Hooks on a robot's swinging frame catch wire loops. One more is wanted at the side, for loops that the front hooks miss. Make it for a load of 0.5 kg.

The frame is 5 mm steel rod. In mm, with y across, u up from the pivot and w forward of the rod's centre, its side leg runs from (-138, 0) to (-52, 178), where it bends into the top bar at a radius of 7.5 mm.
- Join the hook to the back of this leg, but keep the leg's back clear below u 145: a stop bolt lands there.
- Reach out to at least y -105.
- Stowed, keep within 45 mm behind the rod's centre: a wall stands about 50 mm behind it, up to u 148.
- Another wire passes above, from (-61, 228, -4) through (-87, 211, -16) and (-130, 161, -41) to (-136, 153, -53).

One piece a year.

The leg is straight for about 26 mm between u 150 and its top bend. The wire lies along all of that and is welded on both sides, which gives a long joint against twisting and stays clear of the stop bolt.

Above the leg the wire turns outward and back, down to (-120, 153), 35 mm behind the rod's centre. There it turns forward, dips to about u 139 and rises again to an open end at (-88, 172). That makes a pocket from which a caught loop doesn't slide out sideways. It keeps about 9 mm from the space limit at the wall, and passes below the other wire.

The farthest corner is 89 mm from the last bend at the leg. With 5 N that is 0.45 N m, or about 106 MPa in 3.5 mm wire, well inside S355. Every bend has a 5 mm radius, so the piece is bent in one set-up. It is zinc-plated together with the frame after welding.

The model, in build123d:

```python
"""Side loop."""

from build123d import *

FRAME_D = 5
FRAME_FOOT = 138
FRAME_TOP = 52
FRAME_H = 178
LEG_SLOPE = (FRAME_FOOT - FRAME_TOP) / FRAME_H
WIRE_D, WIRE_BEND_R = 3.5, 5  # the hooks are straights and bends of one radius
LAP = (FRAME_D + WIRE_D) / 2 - 0.04  # the wires bed in a little as they are welded
SEAM_U = 150  # from here up the wire lies along the leg


def leg(side, u, w):
    """A place on the line of the near (-1) or far (1) leg."""
    return side * (FRAME_FOOT - LEG_SLOPE * u), u, w


SIDE_LOOP = [leg(-1, SEAM_U, -LAP), leg(-1, 191, -LAP), (-66, 197, -10), (-120, 153, -35), (-115, 139, -23), (-100, 146, -11), (-88, 172, -8)]
points = SIDE_LOOP
d = WIRE_D
radius = WIRE_BEND_R

with BuildPart() as wire:
    with BuildLine() as path:
        FilletPolyline(*points, radius=radius)
    with BuildSketch(Plane(points[0], z_dir=Vector(points[1]) - Vector(points[0]))):
        Circle(d / 2)
    sweep(path=path.wire())

result = wire.part
```
